This is the outer face under the inner part of a drone's right wing. Carbon cloth, bonded inside it later, carries the wing's twist; this part gives the shape and stands the weather. Positions: x outward from the aircraft's centreline, y aft from the leading edge.
- Covers x 52 to 610, between the fuselage and the next wing panel, without touching the fuselage.
- Section: four-digit, constant 275 mm chord, 13 % thick, 2 % camber at 40 % of the chord, trailing edge 2.3 mm thick in all. The upper skin meets it at the leading edge. At the trailing edge the two skins stand 1.3 mm apart, and a cedar strip just ahead of it, glued between their cloth linings, joins them.
- A boom is fixed below at x 475. Its 8 mm sleeves pass at y 45 and 195, and a 16 mm connector, up to 0.8 mm out of place, at y 140.
- 100 g at most.
- Full sun, painted grey.
- 100 a year, on cheap tooling.

With the cloth taking the load, the skin can be as thin as forming and handling allow. I vacuum-form it from 0.5 mm ASA, which stands sunlight. Its area of about 156,000 mm² then weighs 83 g, and every further 0.1 mm would add 17 g.

The lower surface is only about 13 mm deep and has no undercut, so it lifts straight off a simple form. Because the chord is constant, that form is a plain extrusion of the section.

The inner end stops 0.19 mm short of x 52, so the skin does not press on the fuselage. The leading edge ends just under the chord line, to leave room for the glue to the upper skin.

Three holes are drilled after forming. Those for the sleeves are 8.5 mm. The connector's is 18 mm, which leaves 0.2 mm when the connector sits 0.8 mm out of place.

The part in CadQuery (millimetres):

```python
"""Right inner lower skin.

It is built as the left one and then mirrored, so its x is negative: -52 at the fuselage, -610 at the outer end.
y runs aft from the leading edge, and z up from the chord line.
"""

import math
import cadquery as cq

BOND = 0.19  # glue line under a formed skin
SEAM = BOND / 2  # each half shell stops this short of its parting
SKIN = 0.5
CHORD = 275
ROOT_X = 52
JOINT_X = 610
THICKNESS, CAMBER, WING_EDGE = 0.13, 0.02, 1.15  # four-digit section, half the trailing edge
PLUG_NOSE_D = 16
BOOM_X = 475
BOOM_SCREWS = (45, 195)
BOOM_SLEEVE = (8, 6, 50)
BOOM_PLUG_Y = 140


def solve(f, value, low, high):
    """Where the rising function f reaches value."""
    for _ in range(22):
        mid = (low + high) / 2
        low, high = (mid, high) if f(mid) < value else (low, mid)
    return (low + high) / 2


def foil_side(side, inset=0.0):
    """The upper (1) or lower (-1) line of the section, as y, z from the seam at the nose to the trailing edge."""

    def on(s):
        half = 5 * THICKNESS * (0.2969 * math.sqrt(s) - 0.126 * s - 0.3516 * s ** 2 + 0.2843 * s ** 3 - 0.1036 * s ** 4)
        mean = CAMBER * ((0.8 * s - s * s) / 0.16 if s < 0.4 else (0.2 + 0.8 * s - s * s) / 0.36)
        return CHORD * s, CHORD * (half + side * mean) + WING_EDGE * s

    def moved(s):
        (y, z), (y2, z2) = on(s), on(s * 1.0001)
        length = math.hypot(y2 - y, z2 - z)
        return y + inset * (z2 - z) / length, side * (z - inset * (y2 - y) / length)

    s1 = solve(lambda s: moved(s)[0], CHORD, 0.01, 1.05)
    points = [moved(s1 * (1 - math.cos(math.pi * k / 36))) for k in range(1, 19)]
    return [(inset, side * SEAM), *points[:-1], (CHORD, points[-1][1])]


INNER_SKIN = (ROOT_X + BOND, JOINT_X - SEAM)

outer, inner = foil_side(-1), foil_side(-1, SKIN)
parameters = list(range(len(outer)))

part = (
    cq.Workplane("YZ", origin=(INNER_SKIN[0], 0, 0))
    .spline(outer, parameters=parameters)
    .lineTo(*inner[-1])
    .spline(inner[-2::-1], parameters=parameters, includeCurrent=True)
    .close()
    .extrude(INNER_SKIN[1] - INNER_SKIN[0])
    .copyWorkplane(cq.Workplane("XY"))
    .pushPoints([(BOOM_X, y) for y in BOOM_SCREWS])
    .hole(BOOM_SLEEVE[0] + 0.5)
    .pushPoints([(BOOM_X, BOOM_PLUG_Y)])
    .hole(PLUG_NOSE_D + 2)
)

result = part.mirror("YZ")
```
